Needed: 3,000 a year of an interlock piece that stops a plug-in unit being pulled off its busway while switched on.

Datum: x from the box's mid-plane, y back from its rear wall's outer face, z from the drive pin's on position.

- Drive pin: 10 mm diameter, along x from 96 to 111. Turning the switch off moves it from y −38, z 0 to y −24, z 38.6.
- Wall opening: 5 mm wide at x 102.5, z −13.5 to 52.
- Guides: two 8 mm studs at x 67, z −89.4 and 10.6, with 3 mm spacers on the wall and 14 mm clips 6.5 mm from it, which keep the piece on the studs when the unit is pulled. The studs must also stop the travel.
- Busway wall: crosses x 52, from y 48 to 67, upper edge at z −10. Straddle it when on; clear it when off.
- Room: the plug moulding ends at x 49; an earth plate starts at z 65.
- A person may pull the unit with 150 N. Dry indoor use.

The pin moves inside the box and the busway wall lies behind it, so one piece must link both through a narrow opening. It is 3 mm S355, laser-cut, bent and powder coated.

A 24 mm high arm passes forward through the opening. Its open 10.3 mm slot lifts with the pin but lets the pin travel 14 mm in y.

Two upright slots, 8.3 mm wide, run on the studs. Their length gives the 38.6 mm travel, so the studs are guides and end stops at once.

A second leg runs back at x 52, beside the plug moulding and below the earth plate. Its downward notch is 23 mm wide, 2 mm clear of the busway wall on each side, and 32 mm deep. Lifting brings its tips to z −1.4, above the wall.

The bridge over the notch is 18 mm deep. With 150 N at the tip, 41 mm below its centre, it sees 38 MPa of bending and 3 MPa of tension.

CAD program (OpenSCAD, mm):

```openscad
// Slide. Busway interlock: while the switch is on, its notch is down over the wall of the busway's housing.
// The solid's x and z are the brief's; its y 0 is the slide's front face, 3.25 mm behind the rear wall's outer face.
// The constants give places in the box: y from the door's face, with the drive pin's on position at z 164.4.

$fn = 96;
eps = 0.01;

LEVER = 3;
PLAY = 0.25;
RUNNING = 0.3;
SPACER = 3;
PIVOT_HOLE = 8.3;
DRIVE_PIN = 10;
BACK = 163;
BAIL = [79, 203];
BAIL_SWING = 40;
LIFT_R = 60;
LIFTER = polar(LIFT_R, -BAIL_SWING, BAIL);
LIFT = BAIL[1] - LIFTER[1];
SLIDE_Y = BACK + SPACER + PLAY;
SLIDE_STUDS = [[67, 75], [67, 175]];
FORK_X = 102.5;
FORK_W = 24;
BUSWAY_LIP = [211, 230];

hook = 52;

function polar(radius, angle, centre = [0, 0]) =
    centre + radius * [cos(angle), sin(angle)];

function about(width, centre = 0) = [centre - width / 2, centre + width / 2];

// Bent sheet seen on edge, its outer faces on the axes; the inside radius is one thickness.
module section(t, legs) {
    steps = $fn / 4;
    bend = [2 * t, 2 * t];
    polygon(concat(
        [[legs[0], 0], [legs[0], t]],
        [for (i = [0 : steps]) polar(t, 270 - 90 * i / steps, bend)],
        [[t, legs[1]], [0, legs[1]]],
        [for (i = [0 : steps]) polar(2 * t, 180 + 90 * i / steps, bend)]
    ));
}

// Bent strip that reaches over span in z, from its outer corner.
module fold(span, t, corner, legs, turn = 0) {
    translate([corner[0], corner[1], span[0]])
        rotate([0, 0, turn])
            linear_extrude(span[1] - span[0])
                section(t, legs);
}

module block(x, y, z) {
    translate([x[0], y[0], z[0]])
        cube([x[1] - x[0], y[1] - y[0], z[1] - z[0]]);
}

module bar(start, end, width) {
    hull()
        for (p = [start, end])
            translate(p) circle(d = width);
}

difference() {
    union() {
        fold(about(FORK_W), LEVER, [FORK_X + LEVER / 2, LEVER],
             [FORK_X + LEVER / 2 - 92, LEVER - (LIFTER[0] - SLIDE_Y - 7)], turn = 180);
        fold([-138, 21], LEVER, [hook - LEVER / 2, 0], [79 - hook + LEVER / 2, 22]);
        block([70, FORK_X - 4.5], [0, LEVER], [-40, FORK_W / 2]);
        block(about(LEVER, hook), [20, 88], [-40, 10]);
    }

    // notch over the busway's lip
    block(about(LEVER + 2 * eps, hook),
          [BUSWAY_LIP[0] - SLIDE_Y - 2, BUSWAY_LIP[1] - SLIDE_Y + 2],
          [-40 - eps, -8]);

    // slots for the studs
    translate([0, LEVER + eps, 0])
        rotate([90, 0, 0])
            linear_extrude(LEVER + 2 * eps)
                for (stud = SLIDE_STUDS) {
                    ends = about(LIFT - RUNNING, stud[1] - LIFTER[1] - LIFT / 2);
                    bar([stud[0], ends[0]], [stud[0], ends[1]], PIVOT_HOLE);
                }

    // fork for the drive pin
    translate([FORK_X - LEVER / 2 - eps, 0, 0])
        rotate([90, 0, 90])
            linear_extrude(LEVER + 2 * eps)
                bar([BAIL[0] + LIFT_R + 1 - SLIDE_Y, 0], [-90, 0], DRIVE_PIN + RUNNING);
}
```
